One shaft carries both drive wheels and the gear that turns them. Measure along it from the robot's swivel axis. The wheels have 1.98 mm bores and lie from 9.2 to 14.2 mm on either side. The gear has a 2.58 mm bore and must sit from 3.1 to 6.45 mm on one side, located to within a few hundredths. Plastic bearings of 2.62 mm bore in the turret's side walls end 9.0 mm out; the one behind the gear starts at 6.5 mm, the other at 7.7 mm. Above the shaft, on the swivel axis, another shaft's end comes down to 2.4 mm from your centreline. Jammed, the gear delivers 46 mN m, possibly all to one wheel; each wheel bears about 0.55 N. All hubs are acetal and are pressed on by hand press. Damp dust gets in. 200,000 a year.

Three hubs have to slide on from the ends without scraping over each other's seats, so the shaft steps down outward: 2.6 mm under the gear, 2.5 mm in the bearings, 2.0 mm under the wheels. The shoulders are also the stops. The gear meets a collar 3.6 mm across and 0.7 mm wide, ending at 3.1 mm, and the wheels meet the ends of the journals at 9.2 mm. The collar's 1.8 mm radius stays below the other shaft's end, 2.4 mm up.

These are short steps in soft steel, so I have it headed from wire, with the collar upset and the ends reduced. That wastes no material, where turning would cut away most of a 3.6 mm bar. Knurls under the gear and wheels bite into the acetal and carry the torque.

All 46 mN m through one 2.0 mm end gives 29 MPa in shear, far below yield. Nickel plating keeps off rust. The length is 28.4 mm, flush with the wheels.

The model, in CadQuery:

```python
"""Axle. Knurled under the gear, which stops on the collar, and under both wheels, which stop on the journals.
The knurls are not drawn: the model shows these seats plain."""

import cadquery as cq

HEAD_D = 3.6
MITRE_D = 2.6
JOURNAL_D = 2.5
SHAFT_D = 2.0
AXLE_L = 28.4
TURRET_W = 18.0
MITRE_SEAT = 3.1
MITRE_BACK = 6.45
WHEEL_SEAT_X = TURRET_W / 2 + 0.2


def spun(*profile):
    """A profile of (r, z) revolved about z."""
    return cq.Workplane("XZ").polyline(profile).close().revolve(360, (0, 0), (0, 1))


def axle_profile():
    end, collar = AXLE_L / 2, MITRE_SEAT - 0.7
    head, mitre, journal, wheel = (d / 2 for d in (HEAD_D, MITRE_D, JOURNAL_D, SHAFT_D))
    return [(0, -end), (wheel - 0.2, -end), (wheel, 0.3 - end), (wheel, -WHEEL_SEAT_X), (journal, -WHEEL_SEAT_X), (journal, collar),
            (head - 0.2, collar), (head, collar + 0.2), (head, MITRE_SEAT), (mitre, MITRE_SEAT), (mitre, MITRE_BACK - 0.3), (journal, MITRE_BACK - 0.1),
            (journal, WHEEL_SEAT_X), (wheel, WHEEL_SEAT_X), (wheel, end - 0.3), (wheel - 0.2, end), (0, end)]


result = spun(*axle_profile())
```
